- Make 600 a year of the rear enclosure of a laboratory sampler's tower.
- Datum: middle of the seam at its lower edge; y rearward, z up.
- The front half meets it at y 0: 206 wide, 310 high, with a chimney 33 wide at x 47.7 that rises another 49. The halves must locate each other.
- M3 tapped tabs at the sides (y, z, face x): (41, 15, -99.0), (27, 133, -99.3), (95, 255, ±98.1). Rear flange: face y 128, M3 at x ±20, z 133.
- An 80 mm fan blows rearward through a Ø76 hole in a face at y 128, centre x 0, z 254. Its air must leave, and room air must enter elsewhere.
- A Ø40 hose cuff leaves through the left seam at z 230, rising 32°.
- A hot can, Ø175.2, stands at (9.6, 38.8) and may reach 105 °C.
- Electrical enclosure: flame-retardant.

Vents, chimney, fan duct and screw bosses all belong to this one shell, so I mould it in PC-ABS V0 with a 3 mm wall. It pulls off toward the seam: the sides have 1° of draft and the lower rim 0.6°. The back is bowed to a 257 mm radius.

A broken lip, 1.4 mm thick and 3 mm long, enters the front half with 0.2 mm of play and keeps the seam in line. It stops where the cuff passes through a 42.5 mm opening shared by both halves.

A collar with a 78 mm mouth ends 0.5 mm behind the face that the fan blows through and leads the air to nine slots. The vent holes stay clear of it, so the fan draws in fresh air. Two bosses reach forward to the rear flange. The side screw holes lie across the mould's pull, so they are drilled afterwards.

The right wall passes only 2.2 mm from the can. Its temperature must be measured, since this plastic is good to about 90 °C.

The model, in CadQuery:

```python
"""Tower cover."""

import math
import cadquery as cq

FORE = (0, -1, 0)
AFT = (0, 1, 0)
CLEAR = {3: 3.4, 4: 4.5, 5: 5.5, 6: 6.6}  # ISO 273 medium


def polar(r, angle, about=(0, 0)):
    return about[0] + r * math.cos(math.radians(angle)), about[1] + r * math.sin(math.radians(angle))


def slope(angle):
    return math.tan(math.radians(angle))


def seats(way, *points):
    """Places on a face whose z points the given way: where a screw's head or a fitting bears."""
    return [cq.Plane(p, (0, 0, 1), way) for p in points]


LEFT = -196
WALL, INNER_R, DRAFT, RIM_DRAFT = 3, 1, 1, 0.6  # mouldings
SEAM = 0.5  # between neighbouring covers
TOWER_W, TOWER_Z, TOWER_H = 206, 238, 310
TOWER_X = LEFT + TOWER_W / 2
SEAM_Y = 121
COVER_DEEP, BOW_R, TOWER_EDGE = 138, 257, 3.5
CHIMNEY_W, CHIMNEY_H, CHIMNEY_DEEP, CHIMNEY_R, CHIMNEY_WALL = 33, 49, 15, 25, 2.5
VENT_COLUMNS, VENT_ROWS, VENT_PITCH, VENT_ROW_PITCH, VENT_TOP = 14, 4, 14, 28, 522
VENT_D, VENT_SMALL_D, VENT_SMALL_OFF, NOTCH_W, NOTCH_DEEP = 4.5, 2.4, 7, 3, 7
POCKET_R = 172
LOAD_ANGLE = 135
WELL_R = 54
LIFT = polar(POCKET_R, LOAD_ANGLE)
OVEN = polar(WELL_R, 45, LIFT)
NEEDLE = polar(WELL_R, -45, OVEN)
DRIVE_PLATE_Z = 440
DECK_Z = 240
HEAD_DECK_Z = 358
TAB_H = 20
TOP_TAB_H = 60
HEAD_FLANGE_Y = 249
BODY_Z = 351
JUNCTION_Z = 22.5
LINE_ANGLE = 32
CUFF_D = 40
CUFF_L = 50
CUFF_AT = 152.5
FAN_WAY_D = 76


def wall_seat(side, y, z):
    """On the tower's drafted left (-1) or right (1) wall, over a tab that rises from z."""
    return seats((side, 0, 0), (side * (TOWER_W / 2 - abs(SEAM_Y - y) * slope(DRAFT)), y - SEAM_Y, z + 13 - TOWER_Z))[0]


COVER_SEATS = seats(AFT, *[(x, COVER_DEEP - 2, HEAD_DECK_Z + 13 - TOWER_Z) for x in (-20, 20)])
COVER_SIDE_SEATS = [wall_seat(-1, 162, DECK_Z), wall_seat(-1, 148, HEAD_DECK_Z), *[wall_seat(side, 216, DRIVE_PLATE_Z + TOP_TAB_H - TAB_H) for side in (-1, 1)]]


def holes(body, places, d, deep=10, start=-1):
    for place in places:
        body = body.cut(cq.Workplane(place).workplane(offset=-start).circle(d / 2).extrude(start - deep))
    return body


def cone(r0, r1, length, origin, way):
    return cq.Workplane(obj=cq.Solid.makeCone(r0, r1, length, cq.Vector(origin), cq.Vector(way)))


DUCT_Y, DUCT_Z = HEAD_FLANGE_Y + SEAM - SEAM_Y, 492 - TOWER_Z
DUCT_D, DUCT_WALL, GRILLE_W, GRILLE_PITCH = 78, 2, 4.5, 8
LAP_T = 1.4
LAP_L = 3
LAP_X = TOWER_W / 2 - WALL + 0.05
LAP_Z = TOWER_H - WALL + 0.05
LAPS = [(-LAP_X - LAP_T, -LAP_X, *run) for run in ((4, 198), (260, 302))] + [(LAP_X, LAP_X + LAP_T, *run) for run in ((4, 145), (165, 302))] + [(*run, LAP_Z, LAP_Z + LAP_T) for run in ((-95, 27), (68, 95))]


def bowed(x, half, deep, radius, z0, z1, past):
    """A prism along z with drafted sides and a bowed face, `deep` from the seam."""
    narrow = half - deep * slope(DRAFT)
    wide = half + past * slope(DRAFT)
    bow = cq.Workplane("XY", origin=(x, deep - 0.01 - radius, z0)).circle(radius).extrude(z1 - z0)
    return (
        cq.Workplane("XY", origin=(0, 0, z0))
        .polyline([(x - wide, -past), (x - narrow, deep), (x + narrow, deep), (x + wide, -past)])
        .close()
        .extrude(z1 - z0)
        .intersect(bow)
    )


def wedge(z0, z1, deep):
    """All that lies between two heights which close in toward the mould's cavity."""
    return (
        cq.Workplane("YZ", origin=(-300, 0, 0))
        .polyline([(-5, z0 - 5 * slope(RIM_DRAFT)), (deep, z0 + deep * slope(RIM_DRAFT)), (deep, z1 - deep * slope(DRAFT)), (-5, z1 + 5 * slope(DRAFT))])
        .close()
        .extrude(600)
    )


def vent_columns():
    return [(k - (VENT_COLUMNS - 1) / 2) * VENT_PITCH for k in range(VENT_COLUMNS)]


def tower_body(inset=0):
    """One half of the tower with its half of the chimney; with an inset, the room inside."""
    deep, past, chimney_inset = COVER_DEEP - inset, 2 if inset else -SEAM / 2, CHIMNEY_WALL if inset else 0
    body = (
        bowed(0, TOWER_W / 2 - inset, deep, BOW_R - inset, -10, TOWER_H + 10, past)
        .intersect(wedge(-inset, TOWER_H - inset, deep + 5))
        .edges()
        .filter(lambda e: e.Center().y > 10 and e.Center().z > 10)
        .fillet(INNER_R if inset else TOWER_EDGE)
    )
    chimney = bowed(NEEDLE[0] - TOWER_X, CHIMNEY_W / 2 - chimney_inset, CHIMNEY_DEEP - chimney_inset, CHIMNEY_R - chimney_inset, TOWER_H - 6, TOWER_H + CHIMNEY_H + 6, past)
    return body.union(chimney.intersect(wedge(0, TOWER_H + CHIMNEY_H + inset, CHIMNEY_DEEP + 5)))


def tower_half():
    half = tower_body()
    for x in vent_columns():  # notches along the top's rear edge
        edge = COVER_DEEP - BOW_R + math.sqrt(BOW_R**2 - x**2)
        notch = cq.Workplane("XY", origin=(x - NOTCH_W / 2, edge - NOTCH_DEEP, TOWER_H - 9)).box(NOTCH_W, COVER_DEEP + 1 - edge + NOTCH_DEEP, 10, centered=False)
        half = half.cut(notch)
    half = holes(half, COVER_SEATS, 9, 0, -3)
    half = half.cut(tower_body(WALL))

    groups = [(x, VENT_TOP - TOWER_Z - row * VENT_ROW_PITCH) for x in vent_columns() for row in range(VENT_ROWS)]
    groups = [p for p in groups if math.dist(p, (0, DUCT_Z)) > DUCT_D / 2 + 14]
    vents = (
        cq.Workplane("XZ", origin=(0, 30, 0))
        .pushPoints(groups)
        .circle(VENT_D / 2)
        .pushPoints([(x, z + off) for x, z in groups for off in (VENT_SMALL_OFF, -VENT_SMALL_OFF)])
        .circle(VENT_SMALL_D / 2)
        .extrude(-COVER_DEEP)
    )
    half = half.cut(vents)

    out_x, out_z = polar(1, 180 - LINE_ANGLE)
    end_x, end_z = polar(CUFF_AT + CUFF_L, 180 - LINE_ANGLE, (NEEDLE[0] - TOWER_X, BODY_Z + JUNCTION_Z - TOWER_Z))
    return holes(half, [cq.Plane((end_x, 0, end_z), FORE, (out_x, 0, out_z))], CUFF_D + 2.5, CUFF_L)


def tapered(x0, x1, z0, z1, y0, y1, draft=DRAFT):
    """A box with these sizes at y0 that narrows toward y1."""
    less = abs(y1 - y0) * slope(draft)
    return (
        cq.Workplane("XZ", origin=((x0 + x1) / 2, y0, (z0 + z1) / 2))
        .rect(x1 - x0, z1 - z0)
        .workplane(offset=y0 - y1)
        .rect(x1 - x0 - 2 * less, z1 - z0 - 2 * less)
        .loft(ruled=True)
    )


def cover_moulding():
    cover = tower_half()
    for lap in LAPS:
        cover = cover.union(tapered(*lap, SEAM / 2, -LAP_L))

    reach = SEAM_Y + COVER_DEEP - 2 - HEAD_FLANGE_Y
    for seat in COVER_SEATS:
        cover = cover.union(cone(5, 4.8, reach - 0.5, seat.origin - cq.Vector(0, 0.5, 0), FORE))
    cover = holes(cover, COVER_SEATS, CLEAR[3])

    # it leads the tower fan's air to the grille
    duct = (0, DUCT_Y, DUCT_Z)
    collar = cone(DUCT_D / 2 + DUCT_WALL, DUCT_D / 2 + DUCT_WALL + 10 * slope(DRAFT), 10, duct, AFT).cut(
        cone(DUCT_D / 2, DUCT_D / 2 - 10 * slope(DRAFT), 10, duct, AFT)
    )
    cover = cover.union(collar.intersect(tower_body(WALL / 2)))

    for k in range(-4, 5):
        length = 2 * math.sqrt((FAN_WAY_D / 2) ** 2 - (GRILLE_PITCH * k) ** 2) - 9
        slot = cq.Workplane("XZ", origin=(0, DUCT_Y - 1, DUCT_Z + GRILLE_PITCH * k)).slot2D(length + GRILLE_W, GRILLE_W).extrude(-13)
        cover = cover.cut(slot)
    return cover


result = holes(cover_moulding(), COVER_SIDE_SEATS, CLEAR[3])
```
